A gate lock's deadbolt must stay put in three positions until the key moves it. This catch rides on the bolt and grips a fixed post. Datum: its pivot axis; heights are from its lower face.
- Pivot journal: 5.5 mm across, with 2.4 mm of height.
- The post, 6.5 mm square, is centred at y = -3 and, as the bolt moves, at x = -15, -25 and -35.
- The key's crank turns about y = -32, at the same x as the post. Its pin sweeps to 9 mm radius and must lift the catch before the bolt moves.
- There are two such pins, one for each side of the gate: one covers -2.85 to 6.45 mm in height, the other 6.95 to 16.25 mm. Either must work alone.
- A spring presses the catch toward the cranks.
- A push on the bolt's end loads the catch with 500 N. It must not lift out.
- 60,000 a year.

The catch is a 2 mm plate with a window round the post. Two teeth in the window's upper edge make three gates. The middle one is 7 mm wide, so the post has 0.25 mm on each side; the outer two have a tooth on one side only, with the same 0.25 mm. The gates flare slightly at their mouths, which centres the bolt as the catch drops.

The teeth meet the post just below the pivot's level, so a push on the bolt's end turns them further in. Each is 3 mm wide at its root: 500 N / 6 mm² = 83 MPa in shear. The contact is small, so the plate is C45 and hardened.

A flange at the lower edge is the belly that the pins lift. It stands 9.5 mm high, so it overlaps the farther pin by 2.55 mm. Its face at y = -28 lies 5 mm inside the pins' sweep, enough to raise the 2.7 mm teeth clear.

Hole, window and flange are made in one progressive die.

The part in FreeCAD (millimetres):

```python
"""Tumbler."""

import math

import FreeCAD as App
import Part
from FreeCAD import Vector

PLATE = 2
FLOAT = 0.2
POSTS = [(0, 22.5), (0, -34)]
POST_W = 6.5
GUIDE_Y = POSTS[0][1]
STEP = 10
STEPS = 2
SLOT_W, LEAD_IN = POST_W + 0.3, 4  # the window runs on by LEAD_IN, so that the bolt can be fitted from further back
OVERRUN = 0.6  # at each stop, so that a cam a little off its place can't jam
TUMBLER_AT = (15, 25.5)
JOURNAL_D = 5.5
JOURNAL_HOLE = JOURNAL_D + FLOAT
SLOT_ENDS = (-STEPS * STEP - OVERRUN - POST_W / 2, LEAD_IN + SLOT_W / 2)
STATIONS = [-(i + 0.5) * STEP for i in reversed(range(STEPS))]  # the teeth's places in x, from the post's first place
BELLY_X, BELLY_Y, BELLY_H, BELLY_R = (-42.5, -17), -28, 9.5, 3
GATE_DEPTH, GATE_SQUARE, GATE_PLAY, GATE_FLARE, GATE_R, WINDOW_Y = 2.7, 1.3, 0.25, 0.3, 0.5, -13.5  # the flared mouths centre the bolt
TUMBLER = [(BELLY_X[1], -18.5, 3), (5.5, -8.5, 4.5), (5.5, 6, 5), (BELLY_X[0], 6, 3)]
BELLY_BEND = BELLY_Y + PLATE + BELLY_R


def plate(corners):
    points = [Vector(x, y, 0) for x, y, _ in corners]
    body = Part.Face(Part.makePolygon(points + points[:1])).extrude(Vector(0, 0, PLATE))
    for x, y, radius in corners:
        if radius:
            corner = Vector(x, y, PLATE / 2)
            edge = min(body.Edges, key=lambda e: e.CenterOfMass.distanceToPoint(corner))
            body = body.makeFillet(radius, [edge])
    return body


def tab(width, height, t, radius):
    """A flange that bends up from y = 0 on its -y side."""
    bend, diagonal = radius + t, math.sqrt(0.5)
    outer = Part.Arc(
        Vector(0, 0, 0),
        Vector(0, -bend * diagonal, bend * (1 - diagonal)),
        Vector(0, -bend, bend),
    ).toShape()
    upright = Part.makePolygon([
        Vector(0, -bend, bend),
        Vector(0, -bend, height),
        Vector(0, -radius, height),
        Vector(0, -radius, bend),
    ])
    inner = Part.Arc(
        Vector(0, -radius, bend),
        Vector(0, -radius * diagonal, bend - radius * diagonal),
        Vector(0, 0, t),
    ).toShape()
    root = Part.makeLine(Vector(0, 0, t), Vector(0, 0, 0))
    profile = Part.Wire([outer, *upright.Edges, inner, root])
    return Part.Face(profile).extrude(Vector(width, 0, 0))


def tumbler_window():
    """The room round the guide post, with a tooth between each two gates."""
    post, half, floor = -TUMBLER_AT[0], (STEP - POST_W) / 2 - GATE_PLAY, GUIDE_Y + POST_W / 2 - TUMBLER_AT[1]
    flank = [(half, floor, GATE_R), (half, floor - GATE_SQUARE, 0), (half - GATE_FLARE, floor - GATE_DEPTH, GATE_R)]
    teeth = [(post + x + side * w, y, r) for x in STATIONS for side in (-1, 1) for w, y, r in flank[::-side]]
    rear, front = post + SLOT_ENDS[0] - GATE_R, post + SLOT_ENDS[1] + GATE_R
    return [(front, floor, 1), (front, floor - 9, 2), (post - 1, WINDOW_Y, 5), (rear, WINDOW_Y, 2), (rear, floor, 1), *teeth]


belly = tab(BELLY_X[1] - BELLY_X[0], BELLY_H, PLATE, BELLY_R)
belly.translate(Vector(BELLY_X[0], BELLY_BEND, 0))

tumbler = (
    plate([*[(x, BELLY_BEND, 0) for x in BELLY_X], *TUMBLER])
    .cut(plate(tumbler_window()))
    .cut(Part.makeCylinder(JOURNAL_HOLE / 2, PLATE))
    .fuse(belly)
    .removeSplitter()
)

result = tumbler
Part.show(result)
```
